- Insulating block that holds three wire clamps side by side on a circuit board; 60,000 a year.
- Datum: z up from the board, y towards the wires, from the screws' axes at x -5, 0, 5.
- Cages: 4.05 wide, 3.8 long plus a 2.2 wide hem back to y -2.8; they slide between z 1.6 and 10.84 and must not turn.
- Contacts: leg 4 wide at y -4.2 to -3.0, barbs 4.3 wide; pushed in from the board's side, up to z 6.2.
- Screws: head 4 diameter, z 11.1–12.2, must stay captive; blade 0.6 x 3.5.
- Wires: clear opening 2.85 x 2.8 from z 2.2.
- Housing: side walls 15.6 apart, end wall at y 3.6; front wall z 10.3–11.8, its edge at y -4.3, must hold the block down.
- Board: 1.6 thick, may be slotted between ways.
- Up to 350 V DC between any two ways, neighbours included; finger-safe; to +70 °C.

Polyamide V0 is tough enough for barbs to bite into and for a thin lip. The block is moulded with its pockets open to the board, so one core forms them; a slide forms the wire mouths.

Pockets 4.35 mm wide guide the cages and leave partitions of 0.65 mm. These run on 2.8 mm below the block as fins, right through the board, to lengthen the creepage path from way to way.

At the front a 0.9 mm lip round a 3.6 mm eye holds the 4 mm screw head. The eye still passes the blade, 3.55 mm across corners. The heads end up 0.9 to 1.0 mm below the surface, where a fingertip cannot reach.

Each mouth starts 4.1 mm wide and narrows to 2.85 x 2.8 mm, so a wire meets no edge of cage or contact. The block is 15.5 mm wide. A step at its rear, 10.15 mm high, sits 0.15 mm under the housing's front wall and traps it.

CAD program (CadQuery, mm):

```python
"""Terminal body."""

import cadquery as cq

WIDTH = 18
SIDE = WIDTH / 2
END_WALL = 1.5
DRAFT = 0.5
BOARD_Y = 11.8
PLAY = 0.15
PITCH = 5
WAYS = (-PITCH, 0, PITCH)
BODY_W, BODY_H, BODY_FRONT, SLOPE_Y, CROWN = 15.5, 13.2, 3.4, -4.1, 2.5
BODY_REAR = -4.9  # a step that the shells' front wall traps
FRONT_EAVE, REAR_EAVE = 9, BOARD_Y - END_WALL - 0.15
EYE_D, LIP_H = 3.6, 0.9  # for a blade ISO 2380, 0.6 x 3.5
WIRE_W, WIRE_Z, TRAVEL = 2.85, 2.2, 2.8  # for the gauges A3 and B3 of IEC 60947-1
CAGE_T = 0.6
CAGE_L = 3.8
HEM_W = 2.2
LAP_GAP = 0.02
POCKET_W = 4.35
POCKET_L = 4.1
BORE_D = 4.2
FIN_L = 2.8
CONTACT_T = 1.2
CONTACT_R = 1
TONGUE_L = 4
LEG_Y = -(TONGUE_L + CONTACT_T) / 2 - CONTACT_R
LEG_W = 4
TONGUE_Z = WIRE_Z + TRAVEL
TONGUE_TOP = TONGUE_Z + CONTACT_T
LEAVES = [TONGUE_TOP + CAGE_T / 2 + n * (CAGE_T + LAP_GAP) for n in range(3)]
CAGE_TOP = LEAVES[2] + CAGE_T / 2
MOUTH_W, MOUTH_TOP = 4.1, 8.1
FUNNEL = [(BODY_FRONT, MOUTH_W, 2, MOUTH_TOP), (3.15, 4, 2.05, 7.9), (3.05, 3.9, 2.1, 6.2),
          (2.25, WIRE_W, WIRE_Z, TONGUE_Z)]  # the throat hides the ends of cage and tongue


def terminal_pockets():
    """Rooms for cages, screw heads and contacts, open to the board."""
    height, hem = CAGE_TOP + TRAVEL + PLAY, CAGE_TOP - TONGUE_TOP
    hems = (  # tracks for the cages' hems
        cq.Workplane("XY", origin=(0, -CAGE_L / 2, 0))
        .rarray(PITCH, 1, 3, 1)
        .rect(HEM_W + 3 * PLAY, hem + 3 * PLAY)
        .extrude(height, taper=DRAFT)
        .faces(">Z").edges("<Y").fillet(hem / 2)
    )
    cages = (
        cq.Workplane("XY")
        .rarray(PITCH, 1, 3, 1)
        .rect(POCKET_W, POCKET_L)
        .extrude(height, taper=DRAFT)
    )
    legs = (
        cq.Workplane("XY", origin=(0, (LEG_Y - CONTACT_T) / 2, 0))
        .rarray(PITCH, 1, 3, 1)
        .rect(LEG_W + 0.1, -LEG_Y)
        .extrude(TONGUE_TOP + 0.1, taper=DRAFT)
    )
    bores = (
        cq.Workplane("XY")
        .rarray(PITCH, 1, 3, 1)
        .circle(BORE_D / 2)
        .extrude(BODY_H - LIP_H)
    )
    return hems.union(cages).union(legs).union(bores)


def terminal_mouths():
    """Funnels that lead the wires under the tongues."""
    mouths = cq.Workplane("XY")
    for x in WAYS:
        sections = []
        for y, width, sill, top in FUNNEL:
            throat = cq.Workplane("XZ", origin=(x, y, (sill + top) / 2)).rect(width, top - sill)
            sections.append(throat.val())
        funnel = cq.Workplane(obj=cq.Solid.makeLoft(sections, True)).union(throat.extrude(1))
        slit = (  # slit in the sill
            cq.Workplane("XY", origin=(x, CAGE_L / 2, 0))
            .box(1.2, BODY_FRONT - CAGE_L / 2, WIRE_Z, centered=(True, False, False))
        )
        mouths.add(funnel.union(slit).vals())
    return mouths.combine()


body = (
    cq.Workplane("XY", origin=(0, (BODY_FRONT + BODY_REAR) / 2, 0))
    .rect(BODY_W, BODY_FRONT - BODY_REAR)
    .extrude(BODY_H, taper=DRAFT)
)
slopes = (  # slopes up to the crown
    cq.Workplane("YZ")
    .polyline([(BODY_REAR, 0), (BODY_FRONT, 0), (BODY_FRONT, FRONT_EAVE), (CROWN, BODY_H), (-CROWN, BODY_H),
               (SLOPE_Y, REAR_EAVE), (BODY_REAR, REAR_EAVE)])
    .close()
    .extrude(SIDE, both=True)
)
body = body.intersect(slopes).cut(terminal_pockets()).cut(terminal_mouths())

fins = (  # the partitions run on through slots in the board, for creepage
    cq.Workplane("XY", origin=(0, (BODY_FRONT + BODY_REAR) / 2, 0))
    .rarray(PITCH, 1, 2, 1)
    .rect(PITCH - POCKET_W, BODY_FRONT - BODY_REAR)
    .extrude(-FIN_L, taper=DRAFT)
)
eyes = (  # its lip keeps the screw captive and out of a finger's reach
    cq.Workplane("XY", origin=(0, 0, BODY_H))
    .rarray(PITCH, 1, 3, 1)
    .circle(EYE_D / 2)
    .extrude(-2 * LIP_H)
)
notches = (  # notches in the rear slope
    cq.Workplane("XY", origin=(0, SLOPE_Y, BODY_H))
    .rarray(PITCH, 1, 3, 1)
    .box(0.8, 1.8, 2 * (BODY_H - REAR_EAVE))
)
grooves = (  # grooves between the ways
    cq.Workplane("XY", origin=(0, 0, BODY_H))
    .rarray(PITCH, 1, 2, 1)
    .box(0.5, 3.8, 1)
)

result = body.union(fins).cut(eyes).cut(notches).cut(grooves)
```
